In each locked axle of a rock crawler, one part joins the ring gear to both wheel shafts. Measured along the axle from its middle, the ring gear has an 8.04 mm bore and a back face at 6.4 mm, with three M2 threads on a 6.2 mm radius; the screw heads are 4 mm across. The shafts are 5 mm in diameter and each has a 2 mm cross hole at 10.4 mm. They must come out with a hex key, so hardened 2 mm pins with an M3 threaded head hold them. Bearings of 7 mm bore, 3 mm wide, start 13.2 mm out on both sides, with shims of about 0.3 mm inside them. A jammed wheel loads one shaft with 2.2 N m. 40 are needed each year.

Everything here has to run on one axis, so the spool is a single turned piece in heat-treated 42CrMo4. Bore, one journal, the gear's seat and the flange are cut in one chucking.

The body is 8 mm, which centres the ring gear. A flange 17 mm across and 1.6 mm thick backs it at 6.4 mm, just wide enough for the screw heads. The journals are 7 mm and begin at 12.9 mm, so that a 0.3 mm shim brings the bearing to 13.2 mm.

The bore is 5.03 mm, a sliding fit for the shafts. At 2.2 N m a pin presses on each 1.5 mm wall with 2,200 / 6.5 = 340 N, about 115 MPa in the plain hole. The opposite wall is tapped M3; there three turns of thread keep the pin in and take the same load. That side lies midway between two ring-gear screws, where the pin's head clears them.

CAD program (CadQuery, mm):

```python
"""Spool."""

import cadquery as cq

MF115 = (5, 11, 4, 12.6, 0.8, 6.4)
MF117 = (7, 11, 3, 12.2, 0.6, 8.1)
SHIM_T = 0.3
PIN_D = 2
RUNNING = 0.03
RING_BACK = 6.4
RING_SCREW_R = 6.2
RING_SCREWS = 3
SPOOL_D, SPOOL_HALF, SPOOL_PIN, SPOOL_FLANGE_D, SPOOL_FLANGE_T = 8, 13.2, 10.4, 17, 1.6
SCREW_PIN_D = 3
SPOOL_TIP = SPOOL_HALF + MF117[2]


def steps(start, *lands, lead=0.2):
    """The contour of a stepped shaft from its (diameter, end) lands, with both ends chamfered."""
    points = []
    for d, end in lands:
        points += [(d / 2, start), (d / 2, end)]
        start = end
    (r0, z0), (r1, z1) = points[0], points[-1]
    return [(r0 - lead, z0), (r0, z0 + lead), *points[1:-1], (r1, z1 - lead), (r1 - lead, z1)]


SPOOL_END = SPOOL_HALF - SHIM_T
SPOOL = steps(-SPOOL_TIP, (MF117[0], -SPOOL_END), (SPOOL_D, RING_BACK), (SPOOL_FLANGE_D, RING_BACK + SPOOL_FLANGE_T), (SPOOL_D, SPOOL_END), (MF117[0], SPOOL_TIP), lead=0.3)
SPOOL_BORE, SPOOL_LEAD = MF115[0] + RUNNING, 0.3


def make_spool():
    """It carries its shims and bearings on its own journals; screw pins hold the half shafts in its bore."""
    bore_r = SPOOL_BORE / 2
    bore = [
        (bore_r + SPOOL_LEAD, SPOOL_TIP),
        (bore_r, SPOOL_TIP - SPOOL_LEAD),
        (bore_r, -SPOOL_TIP + SPOOL_LEAD),
        (bore_r + SPOOL_LEAD, -SPOOL_TIP),
    ]
    spool = cq.Workplane("XZ").polyline(SPOOL + bore).close().revolve(360, (0, 0), (0, 1))

    ring_holes = (
        cq.Workplane("XY")
        .workplane(offset=RING_BACK)
        .polarArray(RING_SCREW_R, 0, 360, RING_SCREWS)
        .circle(2.1 / 2)
        .extrude(SPOOL_FLANGE_T)
    )
    pins = [(0, -SPOOL_PIN), (0, SPOOL_PIN)]
    pin_holes = cq.Workplane("YZ").pushPoints(pins).circle((PIN_D + RUNNING) / 2).extrude(SPOOL_D)
    screw_holes = cq.Workplane("YZ").pushPoints(pins).circle(SCREW_PIN_D / 2).extrude(-SPOOL_D)
    return spool.cut(ring_holes).cut(pin_holes).cut(screw_holes)


result = make_spool()
```
